Our rack pinion sits on a 22 mm gearbox shaft, with a 6 mm keyway right through its bore, and must be pulled hard against the shaft's shoulder. Something has to hold it from the free end.

Datum is the pinion's end face. The pinion has a round recess there, 26.4 mm in diameter and 5.5 mm deep. The shaft ends 0.5 mm below the recess floor and has an M8 thread in its centre. The end face runs only 2 mm above a fixed beam, so nothing may stand out from it. Helical teeth push along the shaft with 0.4 kN in service and 1.7 kN at peak torque, and the drive reverses all day. Count on 10 kN from an M8 screw. There are three drives in a machine, 300 a year.

A turned disc of C45, 26 mm across and 5.5 mm thick, fills the recess and ends flush with the pinion. An ordinary cap screw would stand out into the 2 mm above the beam, so the disc is countersunk at 90 degrees for an M8.

The countersink is 17.9 mm wide and goes 4.5 mm deep. About 1 mm of straight 9 mm hole remains below it.

The disc has to press on the pinion and never on the shaft. The shaft ends 0.5 mm short of it, so all the screw's pull goes into the recess floor, on a ring from 22 to 25.4 mm. Less the keyway that is about 116 mm², and 10 kN gives 86 MPa. The 10 kN is nearly six times the peak thrust, so the teeth can't push the pinion off its shoulder. That alone doesn't keep the screw tight: at each reversal any play at the key lets the pinion rock under the disc, which can turn the screw back. The screw must therefore have a locking coat on its thread.

The outside has 0.2 mm of clearance all round, and 0.3 mm chamfers help it drop in.

CAD program (OpenSCAD, mm):

```openscad
// Pinion retainer. z = 0 is the face that presses on the recess floor; the countersunk face, at z = 5.5, is flush with the pinion's end face.

$fn = 96;
eps = 0.01;

M8_CLEAR = 9;
RETAINER_D = 26;  // draws the pinion onto the shaft's shoulder; countersunk for ISO 10642
RETAINER_L = 5.5;
RETAINER_SINK = 2.24 * 8;
SLEEVE_CHAMFER = 0.3;

module disc(d, z0, z1) {
    translate([0, 0, z0])
        cylinder(d = d, h = z1 - z0);
}

// 90 degree countersink, going down from z = 0
module countersink(clear, sink) {
    depth = (sink - clear) / 2;
    translate([0, 0, -depth])
        cylinder(r1 = clear / 2, r2 = sink / 2 + eps, h = depth + eps);
}

module retainer() {
    difference() {
        hull() {
            disc(RETAINER_D - 2 * SLEEVE_CHAMFER, 0, RETAINER_L);
            disc(RETAINER_D, SLEEVE_CHAMFER, RETAINER_L - SLEEVE_CHAMFER);
        }
        disc(M8_CLEAR, -eps, RETAINER_L);
        translate([0, 0, RETAINER_L])
            countersink(M8_CLEAR, RETAINER_SINK);
    }
}

retainer();
```
